The upright board that supports the sitter's back in an armchair. Datum: the top of the rear seat rail, at the middle of the board's foot.

- Rear rail: 32 mm thick, its rear edge 26 mm behind the datum; it will be mortised to suit.
- Crest rail: its underside is 614 mm up, and the board's top must lie 76 mm behind its foot. The crest is 37 mm front to back and 62 high, is pressed straight down onto the board and will be housed to suit.
- The shape should follow a back, and carry a small carved ornament behind the shoulder blades.
- Load: 450 N backward, anywhere on its height.
- Rooms dry in winter and damp in summer; wood may move 1.1% across the grain.
- 200 a year, at a keen price.

Sawn from solid, even laid aslant in the plank, this curve would need 42 mm of thickness, three times the board's own, and the grain would run out by up to 9°. I steam a walnut board 14 mm thick and 112 wide and bend it over a form. The tightest radius is 250 mm, 18 times the thickness. Both ends are upright, so the crest presses straight on.

The foot tenon is cut after bending: 98 × 10 × 22 mm, flush with the front, with shoulders behind and at both edges. The top enters the crest by 23 mm at the middle.

The ornament is a medallion, 101 × 113 mm, on a straight length of 120 mm, so the small cutter works on a flat face. It is sunk 3 mm and leaves 11. With 450 N at its lower edge the board sees about 27 MPa there, roughly a quarter of its strength.

Across its width the board moves about 1.2 mm in a year. It should be glued over its middle only, with room at both edges.

The part in FreeCAD (millimetres):

```python
"""Splat. The origin is 22 mm straight below the datum, level with the tenon's lower end; +Y points backward."""

import math

import FreeCAD as App
import Part
from FreeCAD import Vector

TENON = 10  # thickness of the foot tenon
CUTTER_R = 3  # radius in the routed corners of the shoulders
POST_R = 3
SPLAT_W = 112
SPLAT_T = 14
SPLAT_FOOT, SPLAT_TENON_W = 22, 98  # its tenon in the rear rail, flush with its front
SPLAT_PATH = [106, (450, -17), 132, (250, 14), 120, (600, 3), 84]  # straight behind the medallion
MEDAL_W, MEDAL_H, MEDAL_R, MEDAL_BEAD, CARVE = 101, 113, 13, 2.5, 3
GROUND = [
    [(45, 37), (40, 38), (35, 43), (29, 41), (27, 35), (32, 30), (39, 28), (45, 29)],
    [(26, 51), (24, 39), (21, 32), (14, 29), (10, 33), (12, 37), (16, 40), (12, 45), (12, 51)],
    [(-2, 52), (3, 51), (4, 46), (6, 43), (5, 35), (7, 26), (14, 22), (19, 26), (24, 29), (27, 24), (23, 19), (14, 15), (8, 20), (-2, 24)],
    [(45, 16), (41, 16), (39, 20), (35, 20), (33, 14), (37, 7), (44, 2)],
    [(4, 13), (7, 16), (10, 13), (7, 10)],
    [(15, 5), (18, 11), (24, 10), (29, 9), (30, 3), (24, 0), (17, 0)],
    [(-3, 2), (3, 2), (9, 2), (12, -1), (9, -4), (3, -5), (-3, -5)],
    [(15, -9), (18, -6), (22, -8), (28, -6), (31, -9), (29, -13), (23, -15), (17, -13)],
    [(35, -15), (38, -19), (35, -24), (30, -24), (28, -21), (31, -18)],
    [(16, -21), (18, -18), (22, -19), (24, -29), (23, -38), (17, -41), (12, -37), (14, -32), (18, -29), (17, -25)],
    [(45, -33), (39, -33), (33, -30), (28, -35), (30, -42), (36, -42), (40, -39), (45, -39)],
    [(-2, -26), (3, -24), (4, -15), (8, -11), (11, -16), (10, -25), (6, -35), (6, -43), (6, -51), (-2, -51), (-3, -38)],
    [(13, -50), (14, -46), (20, -46), (26, -46), (27, -50), (20, -52)],
]


def slab(x, y, z):
    """A box between pairs of coordinates."""
    size = [abs(b - a) for a, b in (x, y, z)]
    return Part.makeBox(*size, Vector(min(x), min(y), min(z)))


def rounded(width, height, radius):
    """A rectangle with rounded corners."""
    x, y = width / 2 - radius, height / 2 - radius
    corners = [
        Part.makeCircle(radius, Vector(cx, cy, 0), Vector(0, 0, 1), start, start + 90)
        for cx, cy, start in ((x, y, 0), (-x, y, 90), (-x, -y, 180), (x, -y, 270))
    ]
    edges = []
    for corner, following in zip(corners, corners[1:] + corners[:1]):
        edges += [corner, Part.makeLine(corner.Vertexes[-1].Point, following.Vertexes[0].Point)]
    return Part.Face(Part.Wire(edges))


def spine(steps):
    """A line that starts upward in the YZ plane: straight lengths, and (radius, angle) bends, positive to the front."""

    def ahead(length, angle):
        way = math.radians(angle)
        return point + Vector(0, length * math.cos(way), length * math.sin(way))

    edges, point, heading = [], Vector(0, 0, 0), 90
    for step in steps:
        if isinstance(step, tuple):
            radius, angle = step
            middle = ahead(2 * radius * math.sin(math.radians(abs(angle) / 4)), heading + angle / 4)
            end = ahead(2 * radius * math.sin(math.radians(abs(angle) / 2)), heading + angle / 2)
            edges.append(Part.Arc(point, middle, end).toShape())
            heading += angle
        else:
            end = ahead(step, heading)
            edges.append(Part.makeLine(point, end))
        point = end
    return Part.Wire(edges)


def splat_path():
    """The splat's centre line, from its foot in the rear rail."""
    return spine(SPLAT_PATH)


def medallion_plane():
    """On the front of the splat's upper straight, at the medallion's centre."""
    flat = splat_path().Edges[4]
    up = flat.tangentAt(flat.FirstParameter)
    front = up.cross(Vector(-1, 0, 0))
    return App.Placement(flat.CenterOfMass + front * (SPLAT_T / 2), App.Rotation(Vector(1, 0, 0), up, front, "ZXY"))


def carving():
    """What is sunk in the medallion: a groove on each side of its bead, and the ground between the scrolls."""
    depth = Vector(0, 0, -CARVE)
    frames = [
        rounded(MEDAL_W - 2 * k * MEDAL_BEAD, MEDAL_H - 2 * k * MEDAL_BEAD, MEDAL_R - k * MEDAL_BEAD).extrude(depth)
        for k in range(4)
    ]
    scrolls = frames[3]
    for points in GROUND:
        outline = Part.BSplineCurve()
        outline.interpolate([Vector(x, y, 0) for x, y in points], PeriodicFlag=True)
        scrolls = scrolls.cut(Part.Face(Part.Wire([outline.toShape()])).extrude(depth))
    scrolls = scrolls.cut(slab((-MEDAL_W, 0), (-MEDAL_H, MEDAL_H), (-SPLAT_T, SPLAT_T)))
    scrolls = scrolls.fuse(scrolls.mirror(Vector(0, 0, 0), Vector(1, 0, 0))).removeSplitter()
    return frames[0].cut(frames[1]).fuse(frames[2].cut(scrolls))


def splat_shoulder(k):
    """What is cut away at one edge of the foot"""
    face = rounded(SPLAT_FOOT, SPLAT_FOOT + 2 * CUTTER_R, CUTTER_R)
    face.Placement = App.Placement(
        Vector(k * (SPLAT_TENON_W + SPLAT_FOOT) / 2, SPLAT_T, SPLAT_FOOT / 2 - CUTTER_R),
        App.Rotation(Vector(1, 0, 0), 90),
    )
    return face.extrude(Vector(0, -2 * SPLAT_T, 0))


splat = splat_path().makePipeShell([rounded(SPLAT_W, SPLAT_T, POST_R).OuterWire], True, False)
splat = splat.cut(slab((-SPLAT_W, SPLAT_W), (TENON - SPLAT_T / 2, SPLAT_T), (0, SPLAT_FOOT)))  # cheek of the tenon
for k in (-1, 1):
    splat = splat.cut(splat_shoulder(k))
medallion = carving()
medallion.Placement = medallion_plane()
splat = splat.cut(medallion).removeSplitter()

result = splat
Part.show(result)
```
